Two bevel gears in each robot's wrist run close under a reducer, and each needs a support for its bearings. One design must serve both places. Heights are from the seat in the casting, positive toward the reducer.

- Seat: a 104 mm bore, with four M6 threads on a 120 mm circle. The space above is 136 mm across.
- Bearings: two 25 x 42 x 9, from -3 to +15 mm. On the shaft above them sit a shim and a circlip 30 mm across.
- The reducer's gears turn from 21 mm upward, the bevel's head from -8 mm downward.
- The gear pushes sideways with up to 1.35 kN and toward the reducer with 0.42 kN.
- Grease must pass freely between the rooms above and below.
- 800 a year.

A flanged ring, turned from C45 bar, drops onto the seat and holds both bearings in one bore. It is quick to make on the lathe, and one grinding of that bore sets the gear's line.

The thrust is toward the reducer, so the stop is on that side: a 4 mm lip above the bearings. It is open to 37 mm, which clears the 30 mm circlip. The wall round the bearings is 7 mm, and the ring ends 19 mm above the seat, 2 short of the turning gears.

Below, a spigot 4 mm deep slides into the 104 mm bore and centres the holder. The flange is 134 mm across and 8 mm thick, with four holes for the M6 screws.

Four 14 mm holes on a 78 mm circle let the grease through, between the bearing wall and the spigot's edge. The finished holder is blackened.

The part in FreeCAD (millimetres):

```python
"""Bevel holder. The seat in the casting lies at z = 3, under the flange; the reducer is toward +z."""

import FreeCAD as App
import Part
from FreeCAD import Vector
from math import cos, radians, sin

EDGE = 0.5
TIGHT = 0.012
SNUG = 0.03
CLEARANCE = {4: 4.5, 5: 5.5, 6: 6.6, 8: 9, 10: 11, 12: 13.5, 16: 17.5, 20: 22}


def spaced(count, first=0):
    return [first + 360 * k / count for k in range(count)]


BEARINGS = {"61826": (130, 165, 18), "NCF2924": (120, 165, 27), "32016": (80, 125, 29), "32010": (50, 80, 20), "61916": (80, 110, 16),
            "NCF2913": (65, 90, 16), "61910": (50, 72, 12), "6010": (50, 80, 16), "7905": (25, 42, 9), "7005": (25, 47, 12), "6003": (17, 35, 10),
            "61811": (55, 72, 9), "61707": (35, 44, 5), "61703": (17, 23, 4)}
FLOATING_BEARINGS, FLOAT = ("61826", "61916", "61910", "6010", "61811", "61707", "61703"), 0.02  # pressed on their shafts first, they slide into their housings (G6)


def ring(circle, angles, z=0):
    return [Vector(circle / 2 * cos(radians(a)), circle / 2 * sin(radians(a)), z) for a in angles]


def removed(name, places, d, depth):
    """The metal that one machined feature takes away."""
    return [Part.makeCylinder(d / 2, depth, p - Vector(0, 0, depth)) for p in places]


def housing_bore(bearing):
    """G6 where the outer ring slides in; else N7 for the roller and the large bearings, M7 for the small ones, which have less play to lose."""
    d = BEARINGS[bearing][1]
    return d + FLOAT if bearing in FLOATING_BEARINGS else d - (SNUG if d > 100 or bearing.startswith(("32", "N")) else TIGHT)


def sliding(d):
    """A pilot that slides into a milled bore of that size (e8)."""
    return round(d - 0.07 - d / 2500, 2)


def stepped(start, steps, inside=False, edge=EDGE):
    """Points (diameter, z) along turned steps, with the ends and the outer shoulders chamfered."""
    points, s = [], -1 if inside else 1
    for k, (d, end) in enumerate(steps):
        before, after = (all(not inside and d - other > 2 * edge for other, _ in rest) for rest in (steps[:k], steps[k + 1:]))
        points += [(d - 2 * s * edge, start), (d, start + edge)] if before else [(d, start)]
        points += [(d, end - edge), (d - 2 * s * edge, end)] if after else [(d, end)]
        start = end
    return points


def turned(start, outside, inside):
    """The half section of a turned piece, in the XZ plane."""
    points = [Vector(d / 2, 0, z) for d, z in stepped(start, outside) + stepped(start, inside, True)[::-1]]
    return Part.Face(Part.makePolygon(points + points[:1]))


HOLDER_SPIGOT = 104
HOLDER_FLANGE = 134
HOLDER_CIRCLE = 120
BEVEL_HOLDER = (-1, [(sliding(HOLDER_SPIGOT), 3), (HOLDER_FLANGE, 11), (56, 22)], [(housing_bore("7905"), 18), (37, 22)])
HOLDER_SCREWS = ring(HOLDER_CIRCLE, spaced(4, 45), z=11)
BEVEL_HOLDER_CUTS = [("screw holes", HOLDER_SCREWS, CLEARANCE[6], 8), ("grease ways", ring(78, spaced(4), z=11), 14, 12)]

holder = turned(*BEVEL_HOLDER).revolve(Vector(0, 0, 0), Vector(0, 0, 1), 360)
cuts = [cut for feature in BEVEL_HOLDER_CUTS for cut in removed(*feature)]

result = holder.cut(cuts)
Part.show(result)
```
